- Turns a toy car's axle from an upright pinion, 16:8. Datum: the hub's seat on the axle's centre line; plus is toward the pinion.
- Hub: seat 4.4 mm across, spigot 3.2 mm, rolled to a head 4.2 mm across and 0.4 high.
- Pinion: 8 teeth, module 0.5, tip 5.1 mm, root 3.0 mm. Its axis crosses the axle's at right angles, at +4.28. Its teeth span 2.35 to 5.35 mm from the axle's centre.
- The axle floats 0.1 mm endwise.
- Load: 6.2 N mm with the wheels held and the spring fully wound.
- Light oil, indoor floors.
- 50,000 a year.

Cut bevel teeth would be out of scale with a 6.2 N mm load. I blank a 16-pointed star from 0.4 mm zinc-coated steel and turn all its points up in one stroke.

The teeth stand 8.6 mm across, which puts their pitch close to the pinion's at module 0.5. They are 2.5 mm high, so the tips stop 1.78 mm from the pinion's axis and clear its root by 0.28 mm, more than the axle's float. The points have 30° flanks and a 0.2 mm round.

Slits of about 0.35 mm run on round the bend, so each tooth folds by itself. They also make its root the weak place: 1.0 mm wide, twisted by 6.2/4, about 1.6 N, at 2.3 mm. That gives about 90 MPa in shear, which is acceptable for a steady load.

The model, in build123d:

```python
"""Crown gear. A star whose points are turned up all round."""

import math
from build123d import *

SLIP = 0.02
CROWN_Z = 16
CROWN_D, CROWN_T, CROWN_H, CROWN_R = 8.6, 0.4, 2.5, 0.5
CROWN_ROOT, CROWN_WAIST, CROWN_HIP = 1, 1.2, 0.8  # a tooth's width at the floor, above its bend and under its point; the gaps run on as slits round the corner
CROWN_FLANK = 30
CROWN_TIP_R = 0.2
SPIGOT_D = 3.2


def polar(length, angle):
    return Vector(length, 0).rotate(Axis.Z, angle)


def band(start, heading, moves, thickness):
    """The section of a bent strip. A move is a straight length, or (degrees to the left, radius of the middle)."""
    at, left, right = Vector(start), [], []
    for move in moves:
        if isinstance(move, tuple):
            angle, radius = move
            side = math.copysign(1, angle)
            centre = at + polar(radius, heading + 90 * side)
            for edges, off in ((left, -side), (right, side)):
                spots = [centre + polar(radius + off * thickness / 2, heading - 90 * side + angle * f) for f in (0, 0.5, 1)]
                edges.append(Edge.make_three_point_arc(*spots))
            heading += angle
            at = centre + polar(radius, heading - 90 * side)
        else:
            for edges, off in ((left, 90), (right, -90)):
                spot = at + polar(thickness / 2, heading + off)
                edges.append(Edge.make_line(spot, spot + polar(move, heading)))
            at += polar(move, heading)
    caps = [Edge.make_line(left[0] @ 0, right[0] @ 0), Edge.make_line(left[-1] @ 1, right[-1] @ 1)]
    return upright(Face(Wire(left + right + caps)))


def upright(face):
    return face if face.normal_at().Z > 0 else -face


def rounded(corners):
    """A polygon of (x, y) or (x, y, radius) corners."""
    face = upright(Face(Wire.make_polygon([c[:2] for c in corners])))
    for corner in (c for c in corners if len(c) == 3):
        face = face.fillet_2d(corner[2], [face.vertices().sort_by_distance((*corner[:2], 0))[0]])
    return upright(face)


CROWN_FLOOR = CROWN_D / 2 - CROWN_T - CROWN_R  # where the teeth turn up


def crown_tooth():
    """A pointed tooth above its bend, as (y, z)."""
    flank, half, foot = math.radians(CROWN_FLANK), CROWN_HIP / 2, CROWN_T + CROWN_R
    apex = CROWN_H + CROWN_TIP_R * (1 / math.sin(flank) - 1)
    hip = apex - half / math.tan(flank)
    return rounded([(-CROWN_WAIST / 2, foot), (CROWN_WAIST / 2, foot), (half, hip, 1), (0, apex, CROWN_TIP_R), (-half, hip, 1)])


def crown_heel(length):
    """A tooth's bend in plan, where it widens from the floor."""
    side = [(CROWN_FLOOR, CROWN_ROOT / 2), (CROWN_FLOOR + CROWN_R + CROWN_T / 2, CROWN_WAIST / 2), (CROWN_FLOOR + length, CROWN_WAIST / 2)]
    return rounded(side + [(x, -y) for x, y in side[::-1]])


def crown_floor():
    with BuildSketch() as floor:
        RegularPolygon(CROWN_FLOOR, CROWN_Z, major_radius=False, rotation=180 / CROWN_Z)
        Circle(SPIGOT_D / 2 + SLIP, mode=Mode.SUBTRACT)
    return floor.sketch


with BuildPart() as tooth:
    with BuildSketch(Plane.XZ):
        add(band((CROWN_FLOOR, CROWN_T / 2), 0, [(90, CROWN_R + CROWN_T / 2)], CROWN_T))
    extrude(amount=CROWN_WAIST / 2, both=True)
    extrude(crown_heel(CROWN_D / 2), CROWN_H, mode=Mode.INTERSECT)
    with BuildSketch(Plane.YZ.offset(CROWN_D / 2)):
        add(crown_tooth())
    extrude(amount=-CROWN_T)
with BuildPart() as crown:
    extrude(crown_floor(), CROWN_T)
    with PolarLocations(0, CROWN_Z):
        add(tooth.part)

result = crown.part
```
